The rear of a worm reducer's housing needs a cap that closes it and backs the worm's bearings. Measure from the housing's rear face and the worm's horizontal axis.

- Bore 80 mm. The outer bearing cup's back lies 4.5 mm inside the face; keep 70 mm clear for the cage.
- A 0.5 mm pack of leaves lies under the cap. End play with it: 0.05 mm.
- The shaft stands 14 mm out of the face, its 52 mm nut 11.75 mm.
- A 20 mm wide oil channel below the bore opens in the face, down to 45 mm under the axis. Oil must pass from it into the cap.
- Four 3/8-16 tapped holes on 101.6 mm, at 45°.
- The face is flat over 104 mm square, corners 12 mm in radius. Outward there is 60 mm.

The worm pushes outward with 3.0 kN. Oil reaches 95 °C and 0.1 bar. Make 1,500 a year.

A spigot has to reach the bearing cup, and a hollow dome has to cover the turning nut. That cored shape, at 1,500 a year, suits grey iron cast in sand, with the spigot and joint face turned.

The spigot is 4.5 + 0.5 − 0.05 = 4.95 mm long, which leaves the end play asked for. It is 79.96 mm across, to centre in the bore, and 70 mm inside, to clear the cage. The ring bears on about 640 mm² of the cup, so 3.0 kN gives 5 MPa.

This ring would shut the oil channel off from the dome. Four notches, 12 mm wide, open it, one towards each side of the square flange, so one meets the channel whichever way the cap is fitted.

The room is 18 mm deep, 4.5 mm beyond the shaft's end, and clears the nut by 3 mm a side, so its walls can stay as cast. The flange is 10 mm thick and 102 mm square, which leaves 6 mm of joint below the channel.

CAD program (FreeCAD, mm):

```python
"""Rear cap. Z points outward along the worm's axis, from the cap's joint face, 0.5 mm outside the housing's rear face."""

import math

import FreeCAD as App
import Part
from FreeCAD import Vector

INCH = 25.4
SCREW_CLEAR = 10.5
STOCK = 2.5  # on faces that are machined
DRAFT = 1
RIB_R = 3
CAST_R = 4
BLEND_R = 5
SPIGOT_PLAY = 0.04
THICK_LEAF, THIN_LEAF = 0.2, 0.05
PACK = (THICK_LEAF, THIN_LEAF, THIN_LEAF, THICK_LEAF)
GASKET_T = sum(PACK)
NOSE_Y = 133
CUP_SEAT_Y = 84
END_CIRCLE = (4 * INCH, 4, 45)  # screws of the cap: diameter, screws, first angle
IN_BEARING = dict(od=80, width=19.75)
IN_CAGE_D = 70
IN_SPACER_L = 5
IN_CUP_Y = CUP_SEAT_Y + IN_SPACER_L
IN_PAIR_L = 2 * IN_BEARING["width"]
END_PLAY = 0.05  # of the worm, cold
END_Y = NOSE_Y + GASKET_T
CAP_W, CAP_T, CAP_R = 102, 10, 15
CAP_DOME_D, CAP_DOME_Z, CAP_ROOM_D, CAP_ROOM_Z = 74, 26, 60, 18
CAP_NOTCH_W, CAP_NOTCH_Z = 12, -0.5  # whichever way the cap goes on, a notch in its spigot meets the oil channel
CAP_SPIGOT_L = END_Y - IN_CUP_Y - IN_PAIR_L - END_PLAY


def outline(points):
    """A closed wire in the XY plane; a point's third number rounds that corner."""
    at = [Vector(p[0], p[1], 0) for p in points]
    n = len(points)
    corners = []
    for i, p in enumerate(points):
        if len(p) == 3:
            r = p[2]
            a = (at[i - 1] - at[i]).normalize()
            b = (at[(i + 1) % n] - at[i]).normalize()
            half = a.getAngle(b) / 2
            setback = r / math.tan(half)
            middle = at[i] + (a + b).normalize() * (r / math.sin(half) - r)
            corners.append((at[i] + a * setback, middle, at[i] + b * setback))
        else:
            corners.append((at[i],))
    edges = []
    for i, corner in enumerate(corners):
        if len(corner) == 3:
            edges.append(Part.Arc(*corner).toShape())
        edges.append(Part.LineSegment(corner[-1], corners[(i + 1) % n][0]).toShape())
    return Part.Wire(edges)


def turned(points):
    """The solid that a (radius, z) outline sweeps about Z."""
    face = Part.Face(outline(points)).rotated(Vector(0, 0, 0), Vector(1, 0, 0), 90)
    return face.revolve(Vector(0, 0, 0), Vector(0, 0, 1), 360)


def polar(d, n, first):
    """The (x, y) of n places on a circle."""
    angles = [math.radians(first + i * 360 / n) for i in range(n)]
    return [(d / 2 * math.cos(a), d / 2 * math.sin(a)) for a in angles]


END_SCREWS = polar(*END_CIRCLE)


def spigot(bore, length, play=SPIGOT_PLAY):
    """The (radius, z) of a spigot from its end to its joint face at z = 0."""
    r = (bore - play) / 2
    return [(r - 1, -length), (r, 1 - length), (r, 0)]


def cap_section(z):
    """The rounded square of the flange at height z, drafted from the back of its stock."""
    inset = (z + STOCK) * math.tan(math.radians(DRAFT))
    h, r = CAP_W / 2 - inset, CAP_R - inset
    return outline([(-h, -h, r), (h, -h, r), (h, h, r), (-h, h, r)]).translated(Vector(0, 0, z))


def cap_casting():
    """Flange, dome and spigot with their stock, parted at the back of the flange."""
    back, face, ring_r, dome = -CAP_SPIGOT_L - STOCK, CAP_T + STOCK, IN_BEARING["od"] / 2 + STOCK, CAP_DOME_D / 2 + STOCK
    flange = Part.makeLoft([cap_section(-STOCK), cap_section(face)], True, True)
    body = turned([(0, back), (ring_r, back), (ring_r + 0.5, -STOCK, RIB_R), (ring_r + BLEND_R, -STOCK), (ring_r + BLEND_R, face),
                   (dome + 0.5, face, RIB_R), (dome, CAP_DOME_Z + STOCK), (0, CAP_DOME_Z + STOCK)])
    room = turned([(0, back), (CAP_ROOM_D / 2, back), (CAP_ROOM_D / 2 - 1, CAP_ROOM_Z, CAST_R), (0, CAP_ROOM_Z)])
    return flange.fuse(body).removeSplitter().cut(room)


def cap_dome():
    r = CAP_DOME_D / 2
    return [(r - 1.5, CAP_DOME_Z), (r, CAP_DOME_Z - 1.5), (r, CAP_T)]


machined = [(0, 0), (IN_CAGE_D / 2, 0), (IN_CAGE_D / 2, -CAP_SPIGOT_L), *spigot(IN_BEARING["od"], CAP_SPIGOT_L),
            (CAP_W, 0), (CAP_W, CAP_T), *reversed(cap_dome()), (0, CAP_DOME_Z)]
cap = cap_casting().common(turned(machined))

holes = [Part.makeCylinder(SCREW_CLEAR / 2, CAP_T + 2 * STOCK, Vector(x, y, -STOCK)) for x, y in END_SCREWS]

notch_l = CAP_ROOM_D / 2
notch = Part.makeBox(notch_l, CAP_NOTCH_W, CAP_SPIGOT_L,
                     Vector(IN_CAGE_D / 2 - notch_l / 2, -CAP_NOTCH_W / 2, CAP_NOTCH_Z - CAP_SPIGOT_L))
notches = [notch.rotated(Vector(0, 0, 0), Vector(0, 0, 1), angle) for angle in (0, 90, 180, 270)]

result = cap.cut(holes + notches).removeSplitter()
Part.show(result)
```
